A status lamp shines up from the floor of a drive bay, and its light has to leave forward through a window 1.8 mm across in the tray's door. From the tray's front face (y) and underside (z), the lamp is at y 6.3 below z 0, and the window's axis at z 13.5, straight above it. The window's seat ends at y 2.9 and moves back by 1.4 when the door is pressed. Behind the part stands a plastic wall, y 7.5 to 9.5, with a 1.8 mm hole at z 6.5 to hold it by, and a channel 2.6 wide guides its lower part. It sees no load but handling; 200,000 a year.

Light must turn through a right angle in a few millimetres, so the part is a clear polycarbonate bar, 2.4 square, with a polished face at 45 degrees behind the window's axis. At that angle polycarbonate reflects the light inside without a coating.

The bar stands against the wall, from z 0.7, just above the tray's underside, up to z 14.7. Its nose ends at y 4.7. That is 1.8 behind the window's seat, so at least 0.3 is left when the door is pressed fully in.

A stud of 1.6 passes through the wall and is melted over to a head of 3, which saves a screw or glue. The pipe is moulded lying on its side and gated at the stud's end, where the mark disappears in the melted head and no optical face is touched.

CAD program (FreeCAD, mm):

```python
"""Light pipe. Drawn on its side: x runs to the rear and y up. The face at 45 degrees turns the light toward the door."""

import FreeCAD as App
import Part
from FreeCAD import Vector

MID = 13.5  # height of the window's axis
BULKHEAD_Y = (7.5, 9.5)
PIPE_W = 2.4
PIPE_NOSE = 4.7
PIPE_FOOT = 0.7
STUD_Z, STUD_D, STUD_HEAD = 6.5, 1.6, (3, 0.7)


def about(middle, width):
    return middle - width / 2, middle + width / 2


staked = True

back, foot, (low, high) = BULKHEAD_Y[0], PIPE_FOOT, about(MID, PIPE_W)
outline = [
    (back - PIPE_W, foot),
    (back, foot),
    (back, low),
    (back - PIPE_W, high),
    (PIPE_NOSE, high),
    (PIPE_NOSE, low),
    (back - PIPE_W, low),
]
points = [Vector(x, y, -PIPE_W / 2) for x, y in outline]
pipe = Part.Face(Part.makePolygon(points + points[:1])).extrude(Vector(0, 0, PIPE_W))

head_d, head_h = STUD_HEAD  # the stud is melted over behind the bulkhead
stud = Part.makeCylinder(
    STUD_D / 2,
    BULKHEAD_Y[1] - back + (0 if staked else head_h * (head_d / STUD_D) ** 2),
    Vector(back, STUD_Z, 0),
    Vector(1, 0, 0),
)
pipe = pipe.fuse(stud)
if staked:
    head = Part.makeCylinder(head_d / 2, head_h, Vector(BULKHEAD_Y[1], STUD_Z, 0), Vector(1, 0, 0))
    pipe = pipe.fuse(head)

result = pipe.removeSplitter()
Part.show(result)
```
